A hand exoskeleton pushes each fingertip through a small seat on the back of a glove. Design that seat for the ring, middle and index fingers.

- Datum: the end joint's centre; x toward the tip, z out of the back of the finger.
- The gloved finger has a radius of 11 mm at x = 0 and 9.5 mm at x = 7, and ends in a dome at about x = 16.5.
- A stretch panel in the glove ends at x = 2. Nothing may be bonded to it or press on it.
- The driving link ends in a tongue 2.6 mm wide with a 6 mm eye, on an M2 pin at x = 4, z = 16.5.
- Load: take 50 N along the driving link with the actuator stalled.
- Neighbouring fingers lie alongside and mustn't be rubbed.
- Yearly need: 60.

The seat must spread the link's push over the fingertip and leave the joint's stretch panel free. I print a 2 mm resin shell that follows the tapering finger, standing on end so that no support marks the bonded face.

It runs from x = 0.5 to 13. The underside is bonded only from x = 2; behind that it stands 0.5 mm clear, so the knit can slide beneath it. At the front the underside follows the dome's 9.5 mm radius from x = 7, so that the last 2 mm bond and bear too: a straight taper lifts off from about x = 11 and stands 0.9 mm clear at x = 13. The top runs round with it, which keeps the wall at 2 mm. In the print this face leans at most 39° from upright, so it still needs no support. It is 18 mm wide on a finger 19 to 22 mm thick, which keeps its sides inside the finger's outline. The corners have a radius of 5.25 mm, so they don't catch or dig in.

Two cheeks rise to the pin at x = 4. The gap is 3 mm for the 2.6 mm tongue, and each cheek is 1.8 mm thick, 6.6 mm across both. The gap's mouth and the holes have lead-ins for assembly. The 2.1 mm pin hole is drilled through both cheeks at once, so that the tongue doesn't bind.

The part in CadQuery (millimetres):

```python
"""Finger tip saddle. A shell on the back of one finger segment (X is the finger's axis), with blunt edges and a forked lug at each pin."""

import math
import cadquery as cq

LEAD_IN = 0.3
PLAY = 0.2  # at each side of a tongue in its fork
PIVOT_HOLE = 2.1
EYE_D = 6
TONGUE_W, BAR_W = 2.6, 6.6
SEGMENTS = {"Little": (38, 18, 7), "Ring": (50, 22, 7), "Middle": (58, 25, 7), "Index": (51, 27, 7)}
RADII = {"Little": (11, 11, 10, 8.5), "Ring": (12, 12, 11, 9.5), "Middle": (12, 12, 11, 9.5), "Index": (12, 12, 11, 9.5)}
PANELS, PANEL_GAP = ((14, 6), (15, 2.5), (7, 2)), 0.5  # a saddle's overhang stands clear of a panel by that gap
SADDLE_W, SADDLE_T, SADDLE_EDGE, SADDLE_CORNER, PIN_LIFT, BOND = 21, 2, 1.2, 6, 5.5, 0.05
SADDLES = {
    "Little": ((6, 36, 10.5, 19), (1, 16, 6), (0.5, 11, 3.5)),
    "Ring": ((10.5, 49, 15.5, 24), (0.5, 19, 5.5), (0.5, 13, 4)),
    "Middle": ((13, 54, 17.5, 26), (3, 23.5, 8.5), (0.5, 13, 4)),
    "Index": ((8, 45, 11.5, 20), (2.5, 23.5, 7.5), (0.5, 13, 4)),
}


def polar(origin, angle, along):
    c, s = math.cos(math.radians(angle)), math.sin(math.radians(angle))
    return origin[0] + along * c, origin[1] + along * s


def glove_radius(digit, segment, x):
    near, far = RADII[digit][segment:segment + 2]
    return near + (far - near) * x / SEGMENTS[digit][segment]


digit = "Index"
segment = 2

start, end, x = SADDLES[digit][segment]
z = RADII[digit][segment] + PIN_LIFT
skin = lambda x, lift: (x, glove_radius(digit, segment, x) + BOND + lift)
dome = (SEGMENTS[digit][segment], 0)  # the centre of the fingertip's round end
under, top = [[polar(dome, turn, skin(dome[0], lift)[1]) for turn in (90, 60, 30)] for lift in (0, SADDLE_T)]  # underside and top, on past the front edge
rear = PANELS[segment][1]
seat = [(start - 3, PANEL_GAP), (rear - PANEL_GAP, PANEL_GAP), (rear, 0), (dome[0], 0)]  # from there the pad runs on round the fingertip's dome
width = SADDLE_W - 2 * (max(RADII["Index"]) - RADII[digit][0]) - (RADII[digit][0] - RADII[digit][segment]) - 2 * (segment == 2)
wrap = math.degrees(math.asin(width / 2 / (glove_radius(digit, segment, start) + SADDLE_EDGE)))
lug = BAR_W
gap = TONGUE_W + 2 * PLAY

shell = (
    cq.Workplane("XZ")
    .polyline([top[0], skin(start - 3, SADDLE_T), *[skin(*at) for at in seat]])
    .threePointArc(under[1], under[2])
    .lineTo(*top[2])
    .threePointArc(top[1], top[0])
    .close()
    .revolve(2 * wrap, (0, 0, 0), (1, 0, 0))
    .rotate((0, 0, 0), (1, 0, 0), -wrap)
)
outline = (
    cq.Workplane("XY")
    .box(end - start, width, SADDLE_W, centered=(True, True, False))
    .edges("|Z")
    .fillet(min(SADDLE_CORNER, (end - start) / 2 - 1))
    .translate(((start + end) / 2, 0, 0))
)

# One cheek of the fork, its pin hole with a lead-in at the outer mouth
foot = [(u, glove_radius(digit, segment, u) + 0.5) for u in (x - EYE_D / 2, x + EYE_D / 2)]
cheek = (
    cq.Workplane("XZ", origin=(0, -gap / 2, 0))
    .moveTo(*foot[0])
    .lineTo(*foot[1])
    .lineTo(foot[1][0], z)
    .threePointArc((x, z + EYE_D / 2), (foot[0][0], z))
    .close()
    .extrude((lug - gap) / 2)
    .faces("<Y")
    .workplane(origin=(x, -lug / 2, z))
    .cskHole(PIVOT_HOLE, PIVOT_HOLE + 2 * LEAD_IN, 90)
)

# The lead-in of the fork, which stands open toward +Z
y, lip = gap / 2, EYE_D / 2
side = [(y, lip - 2 * LEAD_IN), (y + LEAD_IN, lip), (y + LEAD_IN, lip + 1)]
mouth = (
    cq.Workplane("YZ", origin=(x, 0, z))
    .polyline([*side, *[(-v, w) for v, w in side[::-1]]])
    .close()
    .extrude(EYE_D / 2, both=True)
)

result = shell.intersect(outline).union(cheek).union(cheek.mirror("XZ")).cut(mouth)
```
